- Connects one phase's riser, which is fixed to the core and coils, to a flexible conductor that hangs from the tank's cover. Both are copper, 40 mm wide.
- Taking the riser's M12 bolt as the datum, the flexible's M12 bolt is 222.5 mm to the left at the same height. The two contact faces lie in one upright plane and face forward.
- Both conductors reach at least 20 mm above and below their bolts.
- Cover and core are set to each other at assembly, so the bolts' distance can vary by about 3 mm either way. The flexible takes up differences in height.
- An insulating cleat lies below, with its top 25 mm under the bolts. The neutral conductor passes 20 mm behind the contact plane.
- Current: 577 A continuously, 14.4 kA for 2 s.
- It is fitted from the front once the cover is on, and then stays in hot mineral oil.
- One a transformer, 300 a year.

Both contact faces lie in one plane, so a flat strip is enough and nothing needs bending. At 300 a year it is laser-cut from 6 mm copper plate, with its holes in the same cut, and then tinned to keep the contact faces from oxidising.

The section is 40 x 6 mm. It carries 577 / 240 = 2.4 A/mm², and 60 A/mm² in a short circuit. At 40 mm wide it stays 5 mm above the cleat.

The strip is 222.5 + 40 = 262.5 mm long, so it reaches 20 mm past each bolt and overlaps each conductor on 40 x 40 mm. Its corners are rounded to 8 mm.

At the riser the hole is round, 13.5 mm, and places the link. At the flexible it is a slot, 20 mm long and 13.5 mm wide, which lets that M12 bolt sit (20 - 12) / 2 = 4 mm to either side. With two round holes, a cover set slightly to one side would pull on its bushing.

The model, in CadQuery:

```python
"""Link a, drawn lying flat: the riser's bolt is at the origin, y points up in the transformer and z to its front."""

import cadquery as cq

CLEAR = {4: 4.5, 5: 5.5, 8: 9, 10: 11, 12: 13.5, 16: 17.5, 20: 21}
LV_PITCH = 155
LV_XS = [LV_PITCH * (i - 1.5) for i in range(4)]
LIMB_PITCH = 300
LIMB_XS = [-LIMB_PITCH, 0, LIMB_PITCH]
BAR_W = 40
BAR_T = 6
LINK_CORNER = 8
LINK_SLOT = 20
phase = 2

reach = LV_XS[phase] - LIMB_XS[phase]
result = (
    cq.Workplane("XY")
    .center(reach / 2, 0)
    .box(abs(reach) + BAR_W, BAR_W, BAR_T)
    .edges("|Z")
    .fillet(LINK_CORNER)
    .faces(">Z")
    .workplane(origin=(0, 0, 0))
    .hole(CLEAR[12])
    .faces(">Z")
    .workplane(origin=(reach, 0, 0))
    .slot2D(LINK_SLOT, CLEAR[12])
    .cutThruAll()
)
```
